- Holds linear ball bushes in a gripper's carriage, so that the carriage slides without cocking.
- Carriage: aluminium, 50 thick, with a 42 bore. The sleeve must stay in it unaided, and end flush with its outer face.
- Bushes: bought, 25 × 35 × 40, allowed 600 N each.
- Shaft: 25 across.
- Tilting moment on the shaft: 25 N m at the rated grip.
- Inward of the carriage there is 50 of room. The sleeve's inner end is the first thing to meet the stop at the end of travel, with 300 N.
- Eight in each gripper, 3,200 a year.

A single 40 bush in a 50 thick carriage can't take 25 N m. Two in line can, if they are far enough apart: at 600 N each, their centres need 42 mm between them.

I set them 48 apart, which gives 25 / 0.048 = 520 N each. Two seats, each 35 when finished and 41 deep, lie either side of a land 8 wide. That makes the sleeve 90 long, so it stands 40 out of the carriage on the inner side. The land has a 30 bore, so it stops the bushes and clears the shaft by 2.5.

The wall is only 3.5, and 40 of it is unsupported, so I choose C45 over aluminium; it also takes the knocks at the stop. It is turned, bored and blackened. The outside is 42.06, a press fit of 0.06 that holds it in the carriage.

On so thin a wall that press, at about 24 N/mm², also closes the outer seat by about 0.025. Bored to 35 beforehand, the seat would pinch its ball bush on the shaft. So I leave the outer seat at 34.8, and it is bored to 35 in line with the inner one once the sleeve is in the carriage. The inner seat stands out of the carriage and keeps its size.

CAD program (CadQuery, mm):

```python
"""Bush sleeve, along z, with z = 0 at the middle of its length. The carriage's outer face is at z = 45."""

import cadquery as cq

BUSH_TIGHT = 0.06
SLEEVE_D, SLEEVE_L, SLEEVE_LAND = 42, 90, 8
INNER_SEAT, LAND_BORE = 35, 30
OUTER_SEAT = 34.8  # bored to 35, in line with the inner seat, once the sleeve is pressed into the carriage
EDGE = 0.5

r = (SLEEVE_D + BUSH_TIGHT) / 2
inner, bore, outer = INNER_SEAT / 2, LAND_BORE / 2, OUTER_SEAT / 2
end, land = SLEEVE_L / 2, SLEEVE_LAND / 2

# A half section through (radius, z), with every outer corner chamfered.
outside = [(r - EDGE, -end), (r, -end + EDGE), (r, end - EDGE), (r - EDGE, end)]
inside = [
    (outer + EDGE, end),
    (outer, end - EDGE),
    (outer, land),
    (bore + EDGE, land),
    (bore, land - EDGE),
    (bore, -land + EDGE),
    (bore + EDGE, -land),
    (inner, -land),
    (inner, -end + EDGE),
    (inner + EDGE, -end),
]

result = cq.Workplane("XZ").polyline(outside + inside).close().revolve(360, (0, 0, 0), (0, 1, 0))
```
